One end of an upright rack power strip is steadied by a screw into the rack post beside it, and this part makes the link. On the strip's side wall, two M3 fixing points lie 100 mm apart on a line along the strip. Measured from the fixing point nearer the supply end, the post's M5 thread lies 38.75 mm along and 21.5 mm further out from the rack's tray, with ± 3 mm of scatter along the strip. The post's face presses flat on the part, so nothing may stand proud on that side. A plug pulled hard at the end of the strip loads the M5 screw with up to 85 N, away from the tray. 3,000 a year.

The load lies in the plane of the wall, so a flat plate does the job without a bend. At 1 mm thickness the M5 screw bears with 85 / (5 × 1) = 17 MPa, which is low for DC01 steel.

The plate is 120 × 50 mm, enough to span both fixing points and reach past the post's thread. A slot of 5.5 × 12 mm lets the M5 screw shift 3.5 mm either way along the strip. Its narrow width holds the screw in the direction of the load.

Both M3 holes are countersunk, so the heads stay below the face that meets the post. Corners are rounded to 2 mm for the fitter's hands.

A flat outline needs no tool of its own: it is laser cut, countersunk in a jig, tumbled and powder coated.

The model, in FreeCAD:

```python
"""Side bracket. Flat, its outer face, toward the rack post, on z = 0; its top edge, farthest from the tray, on y = 0.

x = 0 lies midway between the M3 holes, and +x points to the supply end: the brief measures from the hole at x = 50.
"""

import FreeCAD as App
import Part
from FreeCAD import Vector

T = 1
LOW = 44
SCREW_DOWN = 6.5
SINK_D, SINK_HOLE = 5.5, 4.2
BLOCK_PITCH = 108.5
FIRST_BLOCK = 222.5
BLOCKS = [FIRST_BLOCK + k * BLOCK_PITCH for k in range(4)]
GAPS = [y + BLOCK_PITCH / 2 for y in BLOCKS[:3]]
BRACKET_Y, BRACKET_L, BRACKET_TOP, BRACKET_R = 505, 120, 72, 2
BRACKET_H, BRACKET_SCREWS = 50, (-50, 50)
RACK_SLOT, RACK_SLOT_L, RACK_SLOT_Y, RACK_SLOT_Z = 5.5, 12, GAPS[2], 59  # for the M5 screw; it lies between two of the strip's blocks of four outlets, where plugs leave room to drive it

DOWN = Vector(0, 0, -1)

bracket = Part.makeBox(BRACKET_L, BRACKET_H, T, Vector(-BRACKET_L / 2, -BRACKET_H, -T))
corners = [e for e in bracket.Edges if abs(e.tangentAt(e.FirstParameter).z) > 0.99]
bracket = bracket.makeFillet(BRACKET_R, corners)

x, y = BRACKET_Y - RACK_SLOT_Y, RACK_SLOT_Z - BRACKET_TOP
r = RACK_SLOT / 2
a = RACK_SLOT_L / 2 - r
slot = Part.Wire([
    Part.LineSegment(Vector(x - a, y - r, 0), Vector(x + a, y - r, 0)).toShape(),
    Part.Arc(Vector(x + a, y - r, 0), Vector(x + a + r, y, 0), Vector(x + a, y + r, 0)).toShape(),
    Part.LineSegment(Vector(x + a, y + r, 0), Vector(x - a, y + r, 0)).toShape(),
    Part.Arc(Vector(x - a, y + r, 0), Vector(x - a - r, y, 0), Vector(x - a, y - r, 0)).toShape(),
])
bracket = bracket.cut(Part.Face(slot).extrude(DOWN * T))

for x in BRACKET_SCREWS:
    p = Vector(x, LOW - SCREW_DOWN - BRACKET_TOP, 0)
    bracket = bracket.cut(Part.makeCylinder(SINK_HOLE / 2, T, p, DOWN))
    bracket = bracket.cut(Part.makeCone(SINK_D / 2, 0, SINK_D / 2, p, DOWN))  # 90 degree countersink

result = bracket
Part.show(result)
```
